- Permanent top of a 3.2 l waste-water tank. The owner carries the full tank by it, with 32 N of water, and reaches in with a hand to clean.
- Datum: x from the station's centre plane, y back from its shell joint, z from the floor.
- Tank rim at z = 385, polypropylene, wall 2.6. Corners (17.5, 38), (170, 38), (170, 145), (103, 221), (17.5, 221), all rounded 20. A rebate 1.5 deep starts 1.25 inside the outer face.
- A second tank stands at x = 13.5.
- The station's cover closes above: its inside is at z = 425 over (77, 140), 415 over (139, 138) and 414 over (84, 200).
- A capacitive sensor at x = 110, z = 400 faces back from y = 36.6. It must see water through at most 10 mm.
- A silicone plug closes the hand opening.
- Yearly need: 200,000.

The lid is injection moulded in polypropylene, so that it welds to the tank. A tongue 1.15 thick and 1.5 deep places it in the rim's rebate.

The cover above falls toward the side and back, so the lid rises upright for 2.5 and then draws in by 31 at the side and 21 at the back, to a crown at z = 413. The front stays nearly upright: the sensor then looks through about 1.6 of air and 2.6 of wall.

The hatch is 110 x 64 with a raised rim for the plug. Behind it a handle 14 wide reaches z = 421. There is no height for fingers above the crown, so a hollow goes down to z = 395 beneath the bar, open to the back, where one side core forms it. The bar is 3.8 thick over a span of 75. It lifts 32 N of water and about 3.5 N of tank, lid and plug. Even with free ends, 35.5 x 75 / 4 = 666 N mm gives about 20 MPa.

CAD program (CadQuery, mm):

```python
"""Dirty tank lid."""

import math

import cadquery as cq

DRAFT, FINE_DRAFT = 1.0, 0.6
TANK_WALL = 2.6
TANK_CROWN = 413
TANK_CORNER, TANK_SHOULDER = (67, 76), (31, 21)  # the rear corner's cut, and how far a lid draws in under the station's roof: in x and y
TANK_Y0, TANK_Y1, TANK_TOP, TANK_SPLIT, TANK_SIDE = 38, 221, 385, 15.5, 170


def rounded(width, depth, r):
    return cq.Sketch().rect(width, depth).vertices().fillet(r)


def tank_plan(level, inward=0, shoulder=(0, 0)):
    """The tank's outline at a level, under the station's cover."""
    edge, x, y = TANK_SPLIT + 2, TANK_SIDE - shoulder[0], TANK_Y1 - shoulder[1]
    cut_x, cut_y = (v * (1 - shoulder[0] / TANK_SIDE) for v in TANK_CORNER)
    points = [(edge, TANK_Y0), (x, TANK_Y0), (x, y - cut_y), (x - cut_x, y), (edge, y)]
    outline = cq.Wire.makePolygon([cq.Vector(px, py, level) for px, py in points], close=True)
    return outline.fillet2D(20, outline.Vertices()).offset2D(-(inward + 0.001))[0]


TANK_CAP = (77, 84)
HATCH = (55, 32, 16)
HANDLE_Y = 140
HANDLE_X = 42
HANDLE_Z = 421
GRIP_Y, GRIP_Z, HATCH_Z = 122, HANDLE_Z - 26, TANK_CROWN + 1.5  # the hand's hollow under the handle, which is open to the back; the hatch's rim


def handle_outline(points):
    """Both halves of an outline of (x, z) about the handle's middle."""
    return points + [(-u, z) for u, z in reversed(points)]


def handle_window():
    back = 300
    depth = back - GRIP_Y
    outline = handle_outline([(HANDLE_X - 4.6, GRIP_Z), (HANDLE_X - 4.6, HANDLE_Z - 7), (HANDLE_X - 8, HANDLE_Z - 4)])
    return (
        cq.Workplane("XZ", origin=(TANK_CAP[0], back, 0))
        .polyline(outline)
        .close()
        .offset2D(depth * math.tan(math.radians(FINE_DRAFT)), "intersection")
        .extrude(depth, taper=FINE_DRAFT)
    )


def hatch_outline(grow):
    x, y, r = (v + grow for v in HATCH)
    return rounded(2 * x, 2 * y, r)


def tank_dome(inward, rim):
    """A tank's lid, or the room in it: upright to the level rim, then drawn in to the crown."""
    upright = cq.Solid.extrudeLinear(tank_plan(TANK_TOP, inward), [], cq.Vector(0, 0, rim - TANK_TOP))
    rings = [tank_plan(rim, inward), tank_plan(TANK_CROWN - inward, inward + 0.5, TANK_SHOULDER)]
    return cq.Workplane(obj=upright).union(cq.Workplane(obj=cq.Solid.makeLoft(rings, True)))


x, y = TANK_CAP

grip_y0, grip_y1 = GRIP_Y - TANK_WALL - 0.2, 300
grip = (
    cq.Workplane("XY", origin=(x, (grip_y0 + grip_y1) / 2, TANK_CROWN))
    .placeSketch(rounded(2 * (HANDLE_X - 1.5), grip_y1 - grip_y0, 2))
    .extrude(GRIP_Z - 3.2 - TANK_CROWN, taper=DRAFT)
)
lid = tank_dome(0, TANK_TOP + 2.5).cut(tank_dome(TANK_WALL, TANK_TOP + 1.2).cut(grip))

# carrying handle
handle = (
    cq.Workplane("XZ", origin=(x, HANDLE_Y, 0))
    .polyline(handle_outline([(HANDLE_X, TANK_CROWN), (HANDLE_X - 1, HANDLE_Z - 5), (HANDLE_X - 7, HANDLE_Z)]))
    .close()
    .extrude(8, both=True)
    .intersect(
        cq.Workplane("XY", origin=(x, HANDLE_Y, TANK_CROWN))
        .rect(200, 14)
        .extrude(27, taper=DRAFT)
    )
)
lid = lid.union(handle)

# the tongue of the welded joint
tongue = cq.Solid.extrudeLinear(
    tank_plan(TANK_TOP, 1.3), [tank_plan(TANK_TOP, TANK_WALL - 0.15)], cq.Vector(0, 0, -1.5)
)
lid = lid.union(cq.Workplane(obj=tongue))

hatch_rim = (
    cq.Workplane("XY", origin=(x, y, TANK_CROWN))
    .placeSketch(hatch_outline(2.4))
    .extrude(HATCH_Z - TANK_CROWN, taper=DRAFT)
)
hatch = (
    cq.Workplane("XY", origin=(x, y, HATCH_Z))
    .placeSketch(hatch_outline(0))
    .extrude(TANK_TOP - HATCH_Z, taper=FINE_DRAFT)
)

result = lid.union(hatch_rim).cut(hatch).cut(handle_window())
```
